- Front end of a sealed underwater thruster: it locates the shaft and keeps water and sand out.
- Datum: the can's end face; forward is positive.
- Can: outside Ø42. Inside it a Ø39 seal bore 6.5 mm deep, then an M38 × 1 thread to 15 mm.
- Shaft: carries a 607 bearing (7 × 19 × 6) from 16 to 22 mm. Ahead of that it is Ø6 and turns at 2700 rpm.
- Duct holder: seats at 10 mm with a bore of Ø24.3 or more up to 30 mm, and two M3 screws opposite each other on a Ø35 circle.
- Propeller hub begins at 48 mm.
- Axial load 70 N, inward; pressure 1 MPa; silty seawater.
- 600 a year.

Shaft, seals and can must share one axis. I turn the nose from 6061-T6 bar and cut the bearing seat and the spigot in the same chucking. The seal bore opens the other way, so for it I turn the nose round and hold it by the spigot's land in soft jaws bored in place.

The spigot screws into the can, with an O-ring in a Ø36.6 groove ahead of the thread. The bearing is pressed into a Ø18.99 seat. That grip alone can't be trusted with the inward 70 N: it is 0.01 mm tight at best guess, and a 607's outer ring may be 0.009 mm under size. So the ring goes in with a thin film of retaining compound, kept off the balls, which the 70 N load with only 0.2 MPa over the seat's 358 mm². The Ø13 throat ahead of it lets a tube back up the inner ring while the shaft is pressed in.

Sand rules the front. A Ø16 bore, 14.5 mm deep, takes two 6 × 16 × 7 lip seals with grease between them, so the outer one shields the inner. The Ø24 pilot around them ends at 40 mm, 8 mm short of the propeller, and also centres the duct holder. Its wall is 4 mm at the seals and 2.5 mm at the bearing.

The rim is 10 mm thick, so the M3 holes end blind, 1.7 mm before its back.

The part in CadQuery (millimetres):

```python
"""Thruster nose. z runs forward from the thruster's tail, and the can's end face, the brief's datum, lies at z = 120."""

import cadquery as cq

PITCH = {2: 0.4, 2.5: 0.45, 3: 0.5, 4: 0.7, 5: 0.8, 6: 1, 10: 1.5, 14: 1.5}
BEARING_607 = (7, 10.8, 19, 6)
FIXED_SEAT = 18.99
GLAND_GROOVE = 1.2
CAP_LAND = 6
CAP_RELIEF = 2
CAP_LENGTH = 14
CAP_SEAL_AT = 3
CAP_GROOVE = 2.1

CAN_D = 42
CAN_Z = (6, 120)
CAN_THREAD = 38
NOSE_BEARING_Z = 136
NOSE_THROAT = 13
NOSE_FACE, NOSE_PILOT, NOSE_END = 130, 24, 160
LIP_SEAL = (6, 16, 7)  # two in a row with grease between them: the outer one keeps the sand from the inner one
NOSE_START, NOSE_SHOULDER, SEAL_Z = CAN_Z[1] - CAP_LENGTH, NOSE_BEARING_Z + BEARING_607[3], NOSE_END - 2 * LIP_SEAL[2] - 0.5
LAND_D, LAND_Z = CAN_THREAD + 0.9, CAN_Z[1] - CAP_LAND  # The land is 1 larger than the thread, less play.

# Both profiles run toward +z, as (diameter, z).
NOSE_OUTSIDE = [
    (21, NOSE_START),
    (CAN_THREAD - 2 * 0.7, NOSE_START), (CAN_THREAD, NOSE_START + 0.7),
    (CAN_THREAD, LAND_Z), (LAND_D, LAND_Z), (LAND_D, CAN_Z[1]),
    (CAN_D - 2 * 0.3, CAN_Z[1]), (CAN_D, CAN_Z[1] + 0.3),
    (CAN_D, NOSE_FACE - 0.3), (CAN_D - 2 * 0.3, NOSE_FACE),
    (NOSE_PILOT, NOSE_FACE),
    (NOSE_PILOT, NOSE_END - 1.5), (NOSE_PILOT - 2 * 1.5, NOSE_END),
    (LIP_SEAL[1] + 0.6, NOSE_END),
]
NOSE_INSIDE = [
    (20, NOSE_START + 0.5), (20, NOSE_BEARING_Z - 1),
    (FIXED_SEAT, NOSE_BEARING_Z), (FIXED_SEAT, NOSE_SHOULDER),
    (NOSE_THROAT, NOSE_SHOULDER), (NOSE_THROAT, SEAL_Z),
    (LIP_SEAL[1], SEAL_Z), (LIP_SEAL[1], NOSE_END - 0.8),
]
# Outside grooves (root diameter, from, to)
SEAL_GROOVE_Z = CAN_Z[1] - CAP_SEAL_AT
NOSE_GROOVES = [
    (CAN_THREAD + 1 - 2 * GLAND_GROOVE, SEAL_GROOVE_Z - CAP_GROOVE / 2, SEAL_GROOVE_Z + CAP_GROOVE / 2),
    (CAN_THREAD - 1.6, LAND_Z - CAP_RELIEF, LAND_Z),
]
NOSE_HOLES, NOSE_THREAD = (45, 225), 6.5


def turned(profile):
    """Revolves a closed profile (diameter, z) about z."""
    points = [(d / 2, z) for d, z in profile]
    return cq.Workplane("XZ").polyline(points).close().revolve(360, (0, 0, 0), (0, 1, 0))


def blind_thread(d, depth):
    """A tapped hole down from z = 0, with the drill's run-out and point under it."""
    core, drilled = d - PITCH[d], depth + 2 * PITCH[d]
    return turned([(0, -drilled - 0.3 * core), (core, -drilled), (core, -depth), (d, -depth), (d, 0), (0, 0)])


nose = turned(NOSE_OUTSIDE + NOSE_INSIDE[::-1])

for root, z0, z1 in NOSE_GROOVES:
    groove = cq.Workplane("XY", origin=(0, 0, z0)).circle(CAN_D).circle(root / 2).extrude(z1 - z0)
    nose = nose.cut(groove)

hole = blind_thread(3, NOSE_THREAD).translate((35 / 2, 0, NOSE_FACE))
for angle in NOSE_HOLES:
    nose = nose.cut(hole.rotate((0, 0, 0), (0, 0, 1), angle))

result = nose
```
